The robot's touchscreen drops into a moulded housing from outside, and its front frame seats on the housing's face. Something behind has to draw it in and hold it.

Datum: the middle of the display's back.
- Display: 240 × 162 mm, with M4 threads 8 mm deep, 40 mm left and right of the datum. A socket begins 26 mm below it.
- Housing: opening 241 mm wide. The wall's inner face is 13.3 mm in front of the datum. It is nominally 4 mm thick, but moulded, so it can vary by half a millimetre or more.
- Inside, the housing is 256 mm wide.
- Seal: closed-cell foam tape between frame and housing, 4 mm wide, 1 mm thick and about 810 mm long round the opening. It is to be squeezed to 0.7 mm, and the 13.3 mm above counts on that.

The display weighs 0.7 kg and leans back 40 degrees. Screws are driven from behind. Dry inside; 300 a year.

A shallow U across the display's back reaches the housing wall on both sides and needs only the two screws. It is laser-cut from 2 mm S355, folded twice and zinc-plated.

The legs stand 15.5 mm forward and the yoke is 248 mm wide outside. Their tips therefore land 1.5 to 3.5 mm beyond the opening's edge, with 4 mm free to the housing's sides. Screwed up, the bent arms tip them outward by another 1.5 × 2.2 / 83 × 16.5 = 0.7 mm, which leaves 3.3 mm. The strip is 40 mm wide and stays 6 mm clear of the socket.

Wall thickness is the real problem. The 83 mm arms take it up by springing: half a millimetre changes their force by only 0.5 × 3 × 210,000 × 26.7 / 83³ = 15 N a leg, and their stress by 15 × 83 / 26.7 = 47 N/mm². A thicker strip would press much harder on the plastic. The legs are bedded in a bead of elastic adhesive with the display screwed on. It holds the yoke when the display comes off, and gives way to the 0.7 mm that the tips then move back.

The arms also squeeze the seal. At about 0.04 N/mm² the foam needs 810 × 4 × 0.04 = 130 N, or 65 N a leg. Legs of 13.3 mm would only just touch a nominal wall once the foam is down to 0.7 mm, so the arms would give it at most 0.3 × 15 / 0.5 = 9 N a leg. The legs are therefore 2.2 mm longer, and the screws bend the arms back by as much. The arms then give 2.2 × 30 = 66 N a leg; at a wall half a millimetre too thick, it is 2.7 × 30 = 81 N and 81 × 83 / 26.7 = 252 N/mm², or 252 × 40 / 35.5 = 284 across a screw's hole, below the steel's 355. At a wall half a millimetre too thin, it is 1.7 × 30 = 51 N, which squeezes the foam by about 0.3 × 51 / 65 = 0.24 mm instead of 0.3.

Before the screws are tightened, the strip stands 2.2 + 0.3 = 2.5 mm behind the display. M4 × 8 screws still catch 8 − 2 − 2.5 = 3.5 mm of thread, and 3 mm at the thick wall.

CAD program (CadQuery, mm):

```python
"""Screen yoke."""

import cadquery as cq

CLEAR = {3: 3.4, 4: 4.5, 5: 5.5, 6: 6.6, 8: 9}
SEAL_FITTED = 0.7
RING_WALL = 4
DISPLAY_DEEP = 18
YOKE_HALF = 124
YOKE_W = 40
YOKE_SCREW = 40
YOKE_SPRING = 2.2  # the screws bend its arms back by this much at a nominal wall
SHEET = 2


def bent_strip(half, leg, width, thick=SHEET):
    """A strip bent up at both ends, with an inside radius of one thickness."""
    inside = (
        cq.Workplane("XY")
        .box(2 * (half - thick), width, leg, centered=(True, True, False))
        .edges("|Y and <Z")
        .fillet(thick)
    )
    return (
        cq.Workplane("XY", origin=(0, 0, -thick))
        .box(2 * half, width, leg + thick, centered=(True, True, False))
        .edges("|Y and <Z")
        .fillet(2 * thick)
        .cut(inside)
    )


YOKE_LEG = DISPLAY_DEEP - RING_WALL - SEAL_FITTED + YOKE_SPRING

# Drawn unsprung. Its long arms squeeze the screen's seal and make up for a thin or thick wall; elastic adhesive under its legs holds it when the display is off.
yoke = (
    bent_strip(YOKE_HALF, YOKE_LEG, YOKE_W)
    .faces("<Z")
    .workplane(origin=(0, 0, 0))
    .pushPoints([(YOKE_SCREW, 0), (-YOKE_SCREW, 0)])
    .hole(CLEAR[4])
)

result = yoke
```
